Design the floor of a hoist handle's hollow head, 300 a year. Heights count from its underside, positions from the handle's 16 mm core, which passes through. At 30 mm it meets a band 142 × 122 mm in outline, reaching 80 mm forward and 62 mm back, with a recess 1.5 mm inside that outline and 2.8 mm deep. A circuit board rests at 43 mm on three M3 screws, on a 32 mm radius, put in from below. Two M8 × 1 barrel sensors, 20 mm long, look down from 17 mm to one side and 35 mm in front. A hand-moved sleeve of 58 mm diameter stops against the underside.

The shape flares from a small floor to the band's outline and carries five bosses, so I mould it in ABS. With 300 a year the tool must stay simple: everything draws straight up or down, without slides.

The floor is 88 mm square with rounded corners and 3.4 mm thick, because the sleeve strikes it. The sloping walls are 2 to 3 mm. A lip 2.5 mm high enters the band's recess with 0.2 mm of play.

Three posts of 10 mm rise to the board at 43 mm. Wells from below bring the screw heads to within 3 mm of their tops, so short M3 × 10 screws do, and the posts have no thick core to sink. Posts and wells have 0.6 degrees of draft.

Each sensor gets a boss 16 mm high, which holds it upright and leaves room for a nut on its barrel. Their 8 mm threads are tapped after moulding.

CAD program (CadQuery, mm):

```python
"""Handle bottom. z = 0 is the top of the hollow head, so the underside lies at z = -148; the core is on the z axis, and the front is -x."""

from math import cos, hypot, radians, sin, sqrt, tan
import cadquery as cq


def polar(radius, angle):
    return radius * cos(radians(angle)), radius * sin(radians(angle))


def ring_of(radius, count, start=0):
    return [polar(radius, start + 360 * k / count) for k in range(count)]


CLEAR = {3: 3.4, 4: 4.5, 5: 5.5, 6: 6.6, 8: 9, 10: 11, 12: 13.5}
CBORE = {3: 6.5, 4: 8, 5: 10, 6: 11, 8: 15}
BOARD_T = 1.6
HEAD_X, HEAD_W, HEAD_TOP, HEAD_FOOT, HEAD_WALL, HEAD_PLATE = (-80, 62), 122, 96, 88, 3, 3.4
BAND_Z, HEAD_LOW = (-118, -69), -148
HEAD_POSTS = ring_of(32, 3)
HEAD_POST_LONG = 100
HEAD_BOARD_Z = -HEAD_PLATE - HEAD_POST_LONG - BOARD_T
SLEEVE_SENSOR = (0, 17)
HAND_SENSOR = (-35, 0)
SENSOR_BOSS = (14.6, 16)
CORE_D = 16


def outline(z, front, back, half, front_r, back_r):
    """A closed outline at height z, with its own corner radius at the front and at the back."""
    f, b = front_r * (1 - sqrt(0.5)), back_r * (1 - sqrt(0.5))
    return (
        cq.Workplane("XY", origin=(0, 0, z))
        .moveTo(front, -half + front_r)
        .threePointArc((front + f, -half + f), (front + front_r, -half))
        .lineTo(back - back_r, -half)
        .threePointArc((back - b, -half + b), (back, -half + back_r))
        .lineTo(back, half - back_r)
        .threePointArc((back - b, half - b), (back - back_r, half))
        .lineTo(front + front_r, half)
        .threePointArc((front + f, half - f), (front, half - front_r))
        .close()
    )


def posts(points, d, z0, z1):
    return cq.Workplane("XY", origin=(0, 0, z0)).pushPoints(points).circle(d / 2).extrude(z1 - z0)


CENTRE = [(0, 0)]


def band_section(z, by=0):
    return outline(z, HEAD_X[0] + by, HEAD_X[1] - by, HEAD_W / 2 - by, 18 - by, 52 - by)


def crown_section(z, size, by=0):
    half = size / 2 - by
    return outline(z, -half, half, half, 28 - by, 41 - by)


DRAFT = 0.6
HEAD_LIP = 2.5


def loft(*sections):
    return cq.Workplane(obj=cq.Solid.makeLoft([s.val() for s in sections], True))


def head_shell():
    """A tapered cup with a lip that enters the band."""
    end, size, rim = HEAD_LOW, HEAD_FOOT, BAND_Z[0]
    thick = HEAD_WALL * hypot(BAND_Z[1], HEAD_X[0] + HEAD_TOP / 2) / abs(BAND_Z[1])
    cup = loft(crown_section(end, size), band_section(rim))
    lip = band_section(rim, HEAD_WALL / 2 + 0.2).extrude(HEAD_LIP)
    plate = cq.Workplane("XY", origin=(0, 0, end)).box(200, 200, HEAD_PLATE, centered=(True, True, False))
    room = loft(
        crown_section(end, size, thick),
        band_section(rim, thick),
        band_section(rim + HEAD_LIP, thick),
    ).cut(plate)
    return cup.union(lip).cut(room)


def drafted_posts(points, d, z, depth):
    """Round posts of diameter d at height z, which widen downwards."""
    post = cq.Solid.makeCone(d / 2 + depth * tan(radians(DRAFT)), d / 2, depth, cq.Vector(0, 0, -depth))
    return (
        cq.Workplane("XY", origin=(0, 0, z))
        .pushPoints(points)
        .eachpoint(lambda loc: post.moved(loc), True)
    )


def screw_wells():
    return drafted_posts(HEAD_POSTS, CBORE[3], HEAD_BOARD_Z - HEAD_WALL, HEAD_BOARD_Z - HEAD_LOW)


SENSORS = [SLEEVE_SENSOR, HAND_SENSOR]

result = (
    head_shell()
    .union(drafted_posts(HEAD_POSTS, 10, HEAD_BOARD_Z, HEAD_BOARD_Z - HEAD_LOW - 1))
    .union(drafted_posts(SENSORS, SENSOR_BOSS[0], HEAD_LOW + SENSOR_BOSS[1], SENSOR_BOSS[1] - 1))
    .cut(screw_wells())
    .cut(posts(HEAD_POSTS, CLEAR[3], HEAD_LOW, HEAD_BOARD_Z))
    .cut(posts(CENTRE, CORE_D + 0.4, HEAD_LOW, HEAD_LOW + HEAD_PLATE))
    .cut(posts(SENSORS, 8, HEAD_LOW, HEAD_LOW + SENSOR_BOSS[1]))
)
```
